Design the sheet that makes up the stator core of an eight-pole servo motor, about 49 mm long in all. The rotor turns inside it at up to 3,000 rpm, measures 108.5 mm over its widest ring, and puts about 0.85 T into the gap. The winding has 36 coil sides, each with 42 mm² of bare copper plus film. Four M10 tie screws run through the core at 84.5 and 52 mm from the axis, in a pinwheel. The core is also the motor's outer wall and must stay inside a 192 mm square. For 8,000 motors a year the core stock runs to over a million sheets.

Eight poles at 3,000 rpm mean 200 Hz in the iron, so the sheet is 0.35 mm M270-35A; 141 of them make 49.35 mm. A progressive die punches holes, slots and bore and blanks the rim, which is the only sensible way to make a million alike.

The 110 mm bore leaves 0.75 mm round the rotor's widest ring. There are 36 slots, one for each coil side. The teeth are parallel, 5.5 mm wide: with a slot pitch of 9.6 mm at the bore they carry 0.85 × 9.6 / 5.5 = 1.5 T. Each slot has about 105 mm² for copper and film, a round floor that film can follow, and a 2.6 mm mouth.

The outline is 190 mm across with its corners cut back. At least 18 mm of yoke remains behind the slots, and the four 10.5 mm screw holes lie outside that ring.

CAD program (CadQuery, mm):

```python
"""Stator lamination."""

import math
import cadquery as cq

STACK_HALF = 95
CUT_BACK = 30.5
STACK_CORNER_R = 7
NOTCH_R = 6
TIE_X = 84.5
TIE_Y = 52
SHEET_T = 0.35
SLOTS, BORE_D, SHEET_HOLE_D = 36, 110, 10.5
SLOT_PITCH = 360 / SLOTS
SLOT_MOUTH_W, SLOT_LIP_R, SLOT_TOP_R = 2.6, 56, 57
TOOTH_W, SLOT_CENTRE_R = 5.5, 72  # parallel teeth; the middle of a slot's round floor


def pinwheel(x, y):
    """A point and its three quarter turns about the shaft."""
    return [(x, y), (-y, x), (-x, -y), (y, -x)]


TIES = pinwheel(-TIE_X, TIE_Y)

FLANK_SIN = math.sin(math.radians(SLOT_PITCH / 2))
FLANK_COS = math.cos(math.radians(SLOT_PITCH / 2))
SLOT_ROUND_R = SLOT_CENTRE_R * FLANK_SIN - TOOTH_W / 2


def slot_half_width(r):
    return (r * FLANK_SIN - TOOTH_W / 2) / FLANK_COS


def bar(length, width):
    return (
        cq.Workplane("XY")
        .rect(length, width)
        .extrude(SHEET_T)
        .edges("|Z")
        .fillet(STACK_CORNER_R)
    )


lobe = STACK_HALF - CUT_BACK
sheet = (
    bar(2 * STACK_HALF, 2 * lobe)
    .union(bar(2 * lobe, 2 * STACK_HALF))
    .edges("|Z")
    .edges(cq.selectors.BoxSelector((-lobe - 1, -lobe - 1, -1), (lobe + 1, lobe + 1, 1)))
    .fillet(NOTCH_R)
    .faces(">Z")
    .workplane(origin=(0, 0, 0))
    .hole(BORE_D)
    .pushPoints(TIES)
    .hole(SHEET_HOLE_D)
)

x, y = SLOT_CENTRE_R - SLOT_ROUND_R * FLANK_SIN, SLOT_ROUND_R * FLANK_COS
top_half = slot_half_width(SLOT_TOP_R)
slot = (
    cq.Workplane("XY")
    .moveTo(BORE_D / 2 - 1, -SLOT_MOUTH_W / 2)
    .lineTo(SLOT_LIP_R, -SLOT_MOUTH_W / 2)
    .lineTo(SLOT_TOP_R, -top_half)
    .lineTo(x, -y)
    .threePointArc((SLOT_CENTRE_R + SLOT_ROUND_R, 0), (x, y))
    .lineTo(SLOT_TOP_R, top_half)
    .lineTo(SLOT_LIP_R, SLOT_MOUTH_W / 2)
    .lineTo(BORE_D / 2 - 1, SLOT_MOUTH_W / 2)
    .close()
    .extrude(SHEET_T)
)
slots = (
    cq.Workplane("XY")
    .polarArray(0, 0, 360, SLOTS)
    .eachpoint(lambda loc: slot.val().moved(loc))
)

result = sheet.cut(slots)
```
